A robot's forearm is a hollow ABS shell round a steel tube. Near the hand, the shell needs a support that centres it on the tube and joins its two halves.

- Datum: the tube's axis, level; the tube is 22 mm in diameter.
- The shell's inside here is an oval about 54 wide and 35 high. Its top lies 19 mm above the axis.
- The shell halves close from left and right, after this part is on the tube. The tube's ends are already closed off by welded parts, so nothing can be threaded along it.
- Load: a guest's hand leaning on the forearm, 100 N down.
- All joints are glued.
- 600 a year, two per robot.

Since it can't slide along the tube, the rib has to drop on from above. It is an oval plate that fills the shell, with a slot 22.4 mm wide, open at the bottom and round at the top, so it sits astride the tube.

I rout it from 10 mm ABS plate. A laser would melt and char an edge this thick, which has to take glue, and ABS gives off hydrogen cyanide when it burns. The shell is ABS too, so one adhesive bonds well to both halves, and 10 mm gives the glue a usable width. The outline stays 0.1 mm off the wall for the film of glue.

About 7.5 mm of plastic remains over the tube. A hand's 100 N, spread over 22 × 10 mm of tube, is under 0.5 MPa. The legs beside the tube are about 16 mm wide at the axis, and they hold the two halves in line while the glue sets.

The part in CadQuery (millimetres):

```python
"""Hand rib, drawn flat: the tube's axis is the z axis, and y points up on the robot."""

import math
import cadquery as cq

WALL = 3
DRAFT = 2
GLUE = 0.1
FOREARM = [(1, 970, 83, 970, 41), (1, 945, 83, 935, 41), (-4, 932, 71, 889, 40), (-14, 927, 33, 862, 39), (-35, 926, -20, 858, 38),
           (-110, 926, -110, 864, 35), (-210, 925, -210, 880, 27), (-270, 926, -270, 884, 30), (-315, 926, -315, 885, 31),
           (-342, 922, -342, 890, 23), (-353, 915, -353, 898, 12), (-355, 910, -355, 903, 5)]
FOREARM_FULL = 2.2
LINER = 10  # ABS plate that is bonded in behind the seams
HAND_RIB_Y = -285
TUBE_D = 22
FOREARM_Z = 904


def even(rows, count):
    """Rows at even steps, on curves that pass through the given ones and never overshoot them."""
    steps = [max(math.dist(a[:2], b[:2]), math.dist(a[2:4], b[2:4]), abs(a[4] - b[4])) for a, b in zip(rows, rows[1:])]
    rates = [[(v - u) / h for u, v in zip(a, b)] for a, b, h in zip(rows, rows[1:], steps)]
    slopes = [rates[0], *([2 * p * q / (p + q) if p * q > 0 else 0 for p, q in zip(a, b)] for a, b in zip(rates, rates[1:])), rates[-1]]
    out = []
    for i in range(count):
        s, k = i * sum(steps) / (count - 1), 0
        while k < len(steps) - 1 and s > steps[k]:
            s, k = s - steps[k], k + 1
        t, h = s / steps[k], steps[k]
        out.append([(1 + 2 * t) * (1 - t) ** 2 * a + t * (1 - t) ** 2 * h * p + t * t * (3 - 2 * t) * b + t * t * (t - 1) * h * q
                    for a, b, p, q in zip(rows[k], rows[k + 1], slopes[k], slopes[k + 1])])
    return out


def arch(row, side, spans):
    """Points on half a superellipse that stands on two feet just past the seam, with draft."""
    x0, z0, x1, z1, deep, n = row
    a, b, pull = cq.Vector(x0, -1.5 * side, z0), cq.Vector(x1, -1.5 * side, z1), cq.Vector(0, side, 0)
    half, across, fine = (b - a).Length / 2, (b - a).normalized(), []
    for k in range(121):
        t = k * math.pi / 120
        rise = (deep + 1.5) * abs(math.sin(t)) ** (2 / n) if k < 120 else 0
        out = (half - rise * math.tan(math.radians(DRAFT))) * math.copysign(abs(math.cos(t)) ** (2 / n), math.cos(t))
        fine.append((a + b) * 0.5 + across * out + pull * rise)
    run = [0]
    for p, q in zip(fine, fine[1:]):
        run.append(run[-1] + (q - p).Length)
    points = [fine[0]]
    for k in range(1, spans):
        s = run[-1] * k / spans
        i = sum(r <= s for r in run) - 1
        points.append(fine[i] + (fine[i + 1] - fine[i]) * ((s - run[i]) / (run[i + 1] - run[i])))
    return [*points, fine[-1]]


def half_body(rows, side, inset, count, spans, at):
    """The room inside a smooth solid on one side of a seam, which reaches further past the seam."""
    grid, wires = [arch(row, side, spans) for row in even(rows, count)], []
    for i, line in enumerate(grid):
        below, above = grid[max(i - 1, 0)], grid[min(i + 1, count - 1)]
        points = [p - (line[min(j + 1, spans)] - line[max(j - 1, 0)]).cross(above[j] - below[j]).normalized() * (side * inset)
                  for j, p in enumerate(line)]
        if i in (0, count - 1):
            square = (line[0] - line[-1]).cross(cq.Vector(0, 1, 0)).normalized()
            middle = points[spans // 2]
            points = [p - square * (p - middle).dot(square) for p in points]
        past, spread = cq.Vector(0, -side * (2 + 2 * inset), 0), (line[0] - line[-1]).normalized() * (0.1 * inset)
        foot = [points[-1], points[-1] + past - spread, points[0] + past + spread, points[0]]
        edges = [cq.Edge.makeSpline(points, parameters=list(range(spans + 1))),
                 *(cq.Edge.makeLine(p, q) for p, q in zip(foot, foot[1:]))]
        wires.append(cq.Wire.assembleEdges(edges).moved(at))
    return cq.Solid.makeLoft(wires)


def forearm_body(side, inset):
    return half_body([(*row[2:4], *row[:2], row[4], FOREARM_FULL) for row in FOREARM], -side, inset, 40, 10,
                     cq.Location(cq.Vector(0, 0, 0), cq.Vector(0, 0, 1), 90))


def to_wall(wall, start, way, across):
    """The point along a ray where a liner, which reaches across to both sides of it, lies a bond line short of the wall."""
    reach = []
    for origin in (start - across, start, start + across):
        pieces = cq.Edge.makeLine(origin, origin + way * 100).split(wall).Edges()
        hit = min(pieces, key=lambda piece: (piece.Center() - origin).Length).Length()
        normal = wall.normalAt(origin + way * hit)
        reach.append(hit - GLUE / abs(normal.dot(way)))
    return start + way * min(reach)


y = HAND_RIB_Y

# the arched wall is the largest face of the room
wall = max(forearm_body(1, WALL).Faces(), key=lambda face: face.Area())
ways = [cq.Vector(math.cos(math.radians(a)), 0, math.sin(math.radians(a))) for a in range(-85, 90, 10)]
spots = [to_wall(wall, cq.Vector(0, y, FOREARM_Z), way, cq.Vector(0, LINER / 2, 0)) for way in ways]
half = [(p.x, p.z - FOREARM_Z) for p in spots]

result = (
    cq.Workplane("XY")
    .spline(half + [(-x, z) for x, z in half[::-1]], periodic=True, makeWire=True)
    .extrude(LINER)
    .pushPoints([(0, -TUBE_D)])
    .slot2D(3 * TUBE_D + 4 * GLUE, TUBE_D + 4 * GLUE, 90)
    .cutThruAll()
)
```
